A gearmotor under a roller table drives the last roller by chain. This part holds the gearmotor. Ten are needed a year.

Datum: the drive's axis, y toward the last roller, z up.
- The roller's axis lies 254 mm away, 42° above horizontal. The chain must be tightened by moving the gearmotor 12 mm along that line.
- The gearmotor sits against one face. A 42 mm hub passes through, and two M10 screws at y = ±25, z = -80 take its torque.
- The sprocket starts 33 mm beyond that face.
- Peak chain pull is 2.45 kN.
- The table's end beam offers a vertical face at y = 209, from z = -12 to 68.
- A chain trough rests at z = 130.
- A sheet guard is held by two M4 screws at y = -42 and 93, z = -55.5.

The gearmotor hangs 209 mm from the end beam's face, so the part is a flat bracket, laser-cut from 12 mm S235 and welded to that beam by its edge.

The peak pull passes up to 148 mm from the middle of the weld, depending on which side of the chain is taut: 2.45 kN x 0.148 m = 363 N m. On 12 x 80 mm of section that is 28 N/mm². The chain also runs 30 mm beside the plate's middle, which adds about 29 N/mm². S235 carries the sum easily.

All three gearmotor openings are slots with 12 mm between centres, turned to 42°, so the gearmotor slides straight along the chain. The middle one is 46 mm wide and leaves 2 mm around the hub. The lower edge slopes up to the beam, as nothing is fixed there. The top edge lies at z = 130 and carries the trough. The guard's two M4 threads are tapped straight into the plate.

The part in FreeCAD (millimetres):

```python
"""Roller motor plate. Origin on the drive's axis"""

import math
import FreeCAD as App
import Part
from FreeCAD import Vector

X = Vector(1, 0, 0)
CLEAR = {3: 3.4, 4: 4.5, 5: 5.5, 6: 6.6, 8: 9, 10: 11, 12: 13.5, 14: 15.5, 16: 17.5, 20: 22}
CORNER = 5
SHAFT_CLEAR = 46
WALL_PLATE = 12
ARM_HOLES = [(80, -25), (80, 25)]
TABLE_YS = (110, 2476)
TABLE_Y = sum(TABLE_YS) / 2
LEG_Z = (50, 660)
END_BEAM_WIDE, END_BEAM_HIGH = 40, 80
SIDE_RAIL_H = 140
TROUGH_Z = (-78, -6)
CHAIN_PITCH = 12.7
ROLLERS = 21
ROLLER_LINKS = 9
ROLLER_Z = 762
ROLLER_YS = [TABLE_Y + (k - (ROLLERS - 1) / 2) * ROLLER_LINKS * CHAIN_PITCH for k in range(ROLLERS)]
DRIVE_LINKS = 20
DRIVE_SLOPE = 42
DRIVE_Y = ROLLER_YS[-1] - DRIVE_LINKS * CHAIN_PITCH * math.cos(math.radians(DRIVE_SLOPE))
DRIVE_Z = ROLLER_Z - DRIVE_LINKS * CHAIN_PITCH * math.sin(math.radians(DRIVE_SLOPE))
GEAR_PLATE_W, GEAR_PLATE_DROP, CHAIN_TAKE_UP = 120, 102, 12
DRIVE_GUARD_Z, DRIVE_GUARD_SCREWS = (-133, -110), (-42, 93)  # the guard's flange and floor, as z from the end beam's top; its screws, as y from the drive's axis


def outline(points, depth, radius, rounded):
    """A polygon plate; the corners listed in rounded get the radius."""
    corners = [Vector(0, y, z) for y, z in points]
    solid = Part.Face(Part.makePolygon(corners + corners[:1])).extrude(X * depth)
    spots = [corners[k] + X * (depth / 2) for k in rounded]
    edges = [e for e in solid.Edges if any((e.CenterOfMass - s).Length < 0.001 for s in spots)]
    return solid.makeFillet(radius, edges)


def slot(centre, centres, width, angle, depth):
    a = math.radians(angle)
    along = Vector(0, math.cos(a), math.sin(a))
    across = Vector(0, -math.sin(a), math.cos(a)) * (width / 2)
    end = along * (width / 2)
    p = centre - along * (centres / 2)
    q = centre + along * (centres / 2)
    wire = Part.Wire([
        Part.LineSegment(p - across, q - across).toShape(),
        Part.Arc(q - across, q + end, q + across).toShape(),
        Part.LineSegment(q + across, p + across).toShape(),
        Part.Arc(p + across, p - end, p - across).toShape(),
    ])
    return Part.Face(wire).extrude(X * depth)


def drill(d, points, way, depth):
    """Holes that start at the points and run along way."""
    return [Part.makeCylinder(d / 2, depth, p, way) for p in points]


def drive_guard_screws():
    """As y from the drive's axis, and z from the end beam's top."""
    return [(y, DRIVE_GUARD_Z[0] + CLEAR[4] + CORNER) for y in DRIVE_GUARD_SCREWS]


reach, foot = TABLE_YS[1] - END_BEAM_WIDE / 2 - DRIVE_Y, LEG_Z[1] - DRIVE_Z
top = foot + SIDE_RAIL_H + TROUGH_Z[0]
plate = outline([(-GEAR_PLATE_W / 2, -GEAR_PLATE_DROP), (GEAR_PLATE_W / 2, -GEAR_PLATE_DROP), (reach, foot - END_BEAM_HIGH), (reach, top), (-GEAR_PLATE_W / 2, top)], WALL_PLATE, CORNER, (0, 1, 4))
for (u, v), wide in (((0, 0), SHAFT_CLEAR), *[(hole, CLEAR[10]) for hole in ARM_HOLES]):
    plate = plate.cut(slot(Vector(0, v, -u), CHAIN_TAKE_UP, wide, DRIVE_SLOPE, WALL_PLATE))
plate = plate.cut(drill(4, [Vector(0, y, foot + z) for y, z in drive_guard_screws()], X, WALL_PLATE))

result = plate
Part.show(result)
```
